This end piece mounts a servo motor on its machine and locates the shaft.

- Datum: mounting face and shaft axis; distances run rearward.
- Machine: recess 130 H7, 3.5 mm deep; four M10 bolts on a 165 mm circle at 45°. Width limit 160 mm.
- Bearing 30 x 62 x 16 mm, front face at 12.5 mm. It carries 1190 N radially and 255 N of thrust, with no end play of its outer ring.
- Optional 30 x 72 mm shaft seal ahead of the bearing.
- Motor housing: 143 mm square, each corner cut back to 48 mm from the axis both ways to make room for the M10 bolts; joint face at 14 mm, bore 131 mm. M5 threads at (±64.5, ±42.8) and (±42.8, ±64.5) mm; the joint must keep dust out.
- The coils start at 33 mm, outside 77 mm diameter; their insulating rim, 122 to 126 mm, starts at 31.5 mm.
- Peak torque 48.6 N m; temperature up to about 115 °C.
- 3,000 a year.

At 3,000 a year a die casting in A380 pays: a solid block would weigh about 2 kg for a 0.6 kg part. Pilot, face, seal seat and bearing seat are turned in one chucking, so they run true to each other.

A square of 143.8 mm reaches the M10 holes inside the width limit. Four front pockets, 27 mm deep, and a hollow behind their shelf keep most walls near 4 mm; the thinnest, between the M5 notches and the groove in the joint face, is 1.4 mm. Diagonal spokes and four rear webs tie the bearing hub to the rim.

The bearing seat is 61.98 mm for a light press. A shoulder at 28.5 mm and a groove with a 15° flank let a bevelled ring wedge the bearing tight. A second groove takes an O-ring against creep. The 72 mm seal seat lies in front.

The 130.94 mm spigot has an O-ring groove. Notches sink the M5 heads to a floor 8.8 mm behind the mounting face, so 5 mm heads stay clear of the machine.

The model, in CadQuery:

```python
"""Front flange."""

import math
import cadquery as cq

AXIS_HEIGHT = 71.9
STOCK = 0.6
LEAD_IN = 0.5
SPIGOT_PLAY = 0.06
SPIGOT_LENGTH = 7
CORD_GROOVE_WIDTH = 2
CORD_GROOVE_DEPTH = 1.15
CORD_GROOVE_AT = 2.5
CLEARANCE = {3: 3.4, 4: 4.5, 5: 5.5}
TIE_SCREW = (64.5, 42.8)  # eight M5 screws, into the housing
FLANGE_BACK, FLANGE_FACE, FLANGE_THICK = 2 * AXIS_HEIGHT, 141.6, 14
BOLT_CIRCLE, BOLT_HOLE, SPOT_FACE, SPOT_DEPTH = 165, 12, 20, 0.3
BOLT_OFFSET = BOLT_CIRCLE / 2 * math.cos(math.radians(45))
PILOT, PILOT_HEIGHT = 130, 3.1
NOTCH_RADIUS, NOTCH_FLOOR, NOTCH_LEAN, NOTCH_FLARE, NOTCH_BLEND = 6.3, 8.8, 8, 45, 1.5
POCKET_OUTER, POCKET_FLOOR = 60, 24
HUB_RADIUS, SHELF_RADIUS, SHELF_AT = 40.4, 48.5, 5
HUB_RIM, HUB_RIM_DEPTH = HUB_RADIUS + 0.4, 0.6  # the hub's rim lies a step behind the spokes
SPOKE_WIDTH = 14.4
EJECTOR_RADIUS, EJECTOR_AT, EJECTOR_ANGLE = 5, 58.4, 8.1  # pads in the pockets' corners
SEAL_SEAT, SEAL_SEAT_END = 72, 8  # for the optional 30 x 72 shaft seal
FLANGE_WALL = 4
CUP_RADIUS, CUP_END = 63.2, POCKET_FLOOR + FLANGE_WALL  # the part that reaches into the housing
FRONT_HUB_RADIUS, FRONT_HUB_END, FRONT_HUB_HOLE = 36, 32, 55
RELIEF_INNER, RELIEF_OUTER, RELIEF_FLOOR = 66.3, 69.9, 5
FRONT_BEARING, FRONT_BEARING_AT = (30, 62, 16), 12.5
FRONT_SEAT = FRONT_BEARING[1] - 0.02  # a light press
CREEP_GROOVE_AT = 3  # an O-ring in the bearing seat keeps the outer ring from creeping when the warm aluminium has grown 0.05 away from it
CIRCLIP_GROOVE, CIRCLIP_SLOT, CIRCLIP_RELIEF, CIRCLIP_BEVEL = 66.4, 2.15, 0.25, 15  # the ring wedges on the groove's flank and leaves the bearing no end play
FRONT_BORE = 131
FRONT_BEARING_END = FRONT_BEARING_AT + FRONT_BEARING[2]


def polar(radius, angle):
    return radius * math.cos(math.radians(angle)), radius * math.sin(math.radians(angle))


def tan(angle):
    return math.tan(math.radians(angle))


def eightfold(x, y):
    return [(sx * a, sy * b) for a, b in ((x, y), (y, x)) for sx in (1, -1) for sy in (1, -1)]


def turn(body, angle):
    return body.rotate((0, 0, 0), (0, 0, 1), angle)


def outline(corners):
    """A closed outline through corners (x, y) or (x, y, radius)."""
    points = [corner[:2] for corner in corners]
    sketch = cq.Sketch().polygon(points + points[:1])
    for x, y, *radius in corners:
        if radius:
            sketch = sketch.vertices(cq.selectors.NearestToPointSelector((x, y, 0))).fillet(radius[0]).reset()
    return sketch


def round_body(corners):
    """A round body whose half section runs through corners (radius, z)."""
    return cq.Workplane("XZ").placeSketch(outline(corners)).revolve(360, (0, 0, 0), (0, 1, 0))


def spigot_waste(bore, face, way):
    """What the lathe takes off a joint face at z = face and off the spigot that stands on it toward way."""
    r, groove = (bore - SPIGOT_PLAY) / 2, face + way * CORD_GROOVE_AT
    floor, end = bore / 2 - CORD_GROOVE_DEPTH, face + way * SPIGOT_LENGTH
    return round_body([(110, face), (r, face), (r, groove), (floor, groove), (floor, groove + way * CORD_GROOVE_WIDTH), (r, groove + way * CORD_GROOVE_WIDTH),
                       (r, end - way * 1.5), (r - 0.8, end), (r - 0.8, end + way * 3), (110, end + way * 3)])


def creep_groove(bearing, z):
    """The groove for the O-ring round a bearing's outer ring, from z to the rear."""
    floor = bearing[1] / 2 + CORD_GROOVE_DEPTH
    return round_body([(0, z), (floor, z), (floor, z + CORD_GROOVE_WIDTH), (0, z + CORD_GROOVE_WIDTH)])


def flange_half(z):
    return (FLANGE_FACE + (FLANGE_BACK - FLANGE_FACE) * z / FLANGE_THICK) / 2


def flange_outline(z):
    half = flange_half(z)
    sketch = cq.Sketch().rect(2 * half, 2 * half).vertices().fillet(half - BOLT_OFFSET).reset()
    return sketch.moved(cq.Location((0, 0, z)))


def notch_outline(z, radius):
    """The notch round a flange screw: square to the edge beside the ear, flaring away from it, and blended into the rim."""
    x, y = TIE_SCREW
    near, far = polar(radius, 90 + NOTCH_LEAN), polar(radius, 270 - NOTCH_FLARE)
    near, far = (x + near[0], y + near[1]), (x + far[0], y + far[1])
    edge, run_out = flange_half(z) + 0.1, 2 * NOTCH_BLEND
    low, high = far[1] - (edge - far[0]) * tan(NOTCH_FLARE), near[1] + (edge - near[0]) * tan(NOTCH_LEAN)
    points = [far, (edge, low), (edge, low - run_out), (edge + 2, low - run_out), (edge + 2, high + run_out), (edge, high + run_out), (edge, high), near]
    notch = cq.Sketch().arc(near, (x - radius, y), far)
    for start, end in zip(points, points[1:]):
        notch = notch.segment(start, end)
    notch = notch.assemble()
    for at in (low, high):
        notch = notch.vertices(cq.selectors.NearestToPointSelector((edge, at, 0))).fillet(NOTCH_BLEND).reset()
    return notch.moved(cq.Location((0, 0, z)))


def flange_pockets():
    """Four stepped pockets between the diagonal spokes."""
    front = -PILOT_HEIGHT - STOCK
    spoke = cq.Workplane("XY", origin=(POCKET_OUTER - 10, 0, front)).rect(40, SPOKE_WIDTH).extrude(CUP_END - front, taper=-2)
    for side in (1, -1):
        x, y = polar(EJECTOR_AT, side * EJECTOR_ANGLE)
        spoke = spoke.union(cq.Workplane(obj=cq.Solid.makeCone(EJECTOR_RADIUS, EJECTOR_RADIUS + 1, CUP_END - front, cq.Vector(x, y, front))))
    pockets = round_body([(HUB_RADIUS, front), (POCKET_OUTER, front), (POCKET_OUTER - 1.2, POCKET_FLOOR, 1.5), (SHELF_RADIUS + 0.8, POCKET_FLOOR, 1.5),
                          (SHELF_RADIUS, SHELF_AT, 0.8), (HUB_RADIUS + 0.5, SHELF_AT, 0.8)])
    for angle in (45, 135, 225, 315):
        pockets = pockets.cut(turn(spoke, angle))
    return pockets


def flange_coring():
    """The hollow behind the shelf and inside the spokes, with four webs left to the bearing hub, and a groove under the housing's wall"""
    top, inner, back = SHELF_AT + FLANGE_WALL + 1, SHELF_RADIUS - FLANGE_WALL, FLANGE_THICK + STOCK
    coring = round_body([(FRONT_HUB_RADIUS + 1, top, 1.2), (inner - 0.4, top, 1.2), (inner + 0.4, CUP_END), (FRONT_HUB_RADIUS + 0.2, CUP_END)])
    hollow = (
        cq.Workplane("XY", origin=((inner + POCKET_OUTER) / 2 - 1.5, 0, CUP_END))
        .placeSketch(cq.Sketch().rect(POCKET_OUTER - inner + 3, SPOKE_WIDTH - 5).vertices().fillet(2.5).reset())
        .extrude(1.5 - CUP_END, taper=2)
    )
    hollow = hollow.union(
        cq.Workplane("XY", origin=(EJECTOR_AT - 0.5, 0, CUP_END))
        .slot2D(SPOKE_WIDTH + 7.5, 6, 90)
        .extrude(1.5 - CUP_END, taper=2)
    )
    web = cq.Workplane("XY", origin=((FRONT_HUB_RADIUS + inner) / 2, 0, CUP_END)).rect(14, 3).extrude(top - CUP_END - 1, taper=-2)
    for angle in (0, 90, 180, 270):
        coring = coring.union(turn(hollow, angle + 45)).cut(turn(web, angle))
    return coring.union(round_body([(RELIEF_INNER, back), (RELIEF_INNER + 0.4, RELIEF_FLOOR, 1), (RELIEF_OUTER - 0.4, RELIEF_FLOOR, 1), (RELIEF_OUTER, back)]))


def flange_casting():
    front, back, spigot = -PILOT_HEIGHT - STOCK, FLANGE_THICK + STOCK, FRONT_BORE / 2 + STOCK
    seal, seat, hole = SEAL_SEAT / 2 - STOCK, FRONT_SEAT / 2 - STOCK, FRONT_HUB_HOLE / 2
    notch = (
        cq.Workplane("XY")
        .placeSketch(notch_outline(NOTCH_FLOOR, NOTCH_RADIUS), notch_outline(-STOCK, NOTCH_RADIUS + 0.5))
        .loft(ruled=True)
    )
    casting = cq.Workplane("XY").placeSketch(flange_outline(-STOCK), flange_outline(back)).loft(ruled=True)
    for angle in (0, 90, 180, 270):
        casting = casting.cut(turn(notch, angle)).cut(turn(notch.mirror("XZ"), angle))
    casting = casting.union(
        round_body([(0, front), (PILOT / 2 + STOCK, front), (PILOT / 2 + STOCK + 0.2, 0), (spigot + 0.2, back), (spigot, FLANGE_THICK + SPIGOT_LENGTH - 0.5),
                    (CUP_RADIUS + 0.2, FLANGE_THICK + SPIGOT_LENGTH + 1, 1), (CUP_RADIUS, CUP_END, 1), (FRONT_HUB_RADIUS + 0.2, CUP_END),
                    (FRONT_HUB_RADIUS, FRONT_HUB_END, 1), (0, FRONT_HUB_END)])
    )
    casting = casting.cut(
        round_body([(0, front), (seal + 0.2, front), (seal - 0.3, SEAL_SEAT_END - STOCK), (seat + 0.3, SEAL_SEAT_END - STOCK),
                    (seat - 0.4, FRONT_BEARING_END - STOCK), (hole, FRONT_BEARING_END - STOCK), (hole - 0.3, FRONT_HUB_END), (0, FRONT_HUB_END)])
    )
    casting = casting.cut(flange_pockets()).cut(flange_coring())
    for x in (-BOLT_OFFSET, BOLT_OFFSET):  # cored leads of the mounting holes
        for y in (-BOLT_OFFSET, BOLT_OFFSET):
            lead = cq.Solid.makeCone(BOLT_HOLE / 2 - 0.25, BOLT_HOLE / 2 - 0.85, back + STOCK, cq.Vector(x, y, -STOCK))
            casting = casting.cut(cq.Workplane(obj=lead))
    return casting


def circlip_flank(radius):
    """Where the sloping flank of the retaining ring's groove lies at that radius."""
    return FRONT_BEARING_AT - CIRCLIP_SLOT + (radius - FRONT_SEAT / 2) * tan(CIRCLIP_BEVEL)


pilot, seal, seat, front = PILOT / 2, SEAL_SEAT / 2, FRONT_SEAT / 2, -PILOT_HEIGHT
rim, groove, relief = front + HUB_RIM_DEPTH, CIRCLIP_GROOVE / 2, FRONT_BEARING_AT + CIRCLIP_RELIEF
flange = flange_casting().cut(
    round_body([(110, 0), (pilot, 0), (pilot, front + LEAD_IN), (pilot - LEAD_IN, front), (HUB_RIM + HUB_RIM_DEPTH, front), (HUB_RIM, rim), (seal + LEAD_IN, rim), (seal, rim + LEAD_IN),
                (seal, SEAL_SEAT_END), (seat + LEAD_IN, SEAL_SEAT_END), (seat, SEAL_SEAT_END + LEAD_IN), (seat, circlip_flank(seat)), (groove, circlip_flank(groove)), (groove, relief),
                (seat, relief), (seat, FRONT_BEARING_END), (0, FRONT_BEARING_END), (0, -10), (110, -10)])
)
flange = flange.cut(creep_groove(FRONT_BEARING, FRONT_BEARING_AT + CREEP_GROOVE_AT))
flange = flange.cut(spigot_waste(FRONT_BORE, FLANGE_THICK, 1))
flange = (
    flange.copyWorkplane(cq.Workplane("XY", origin=(0, 0, FLANGE_THICK)))
    .rarray(2 * BOLT_OFFSET, 2 * BOLT_OFFSET, 2, 2)
    .cboreHole(BOLT_HOLE, SPOT_FACE, SPOT_DEPTH)
    .copyWorkplane(cq.Workplane("XY", origin=(0, 0, FLANGE_THICK)))
    .pushPoints(eightfold(*TIE_SCREW))
    .hole(CLEARANCE[5])
)

result = flange
```
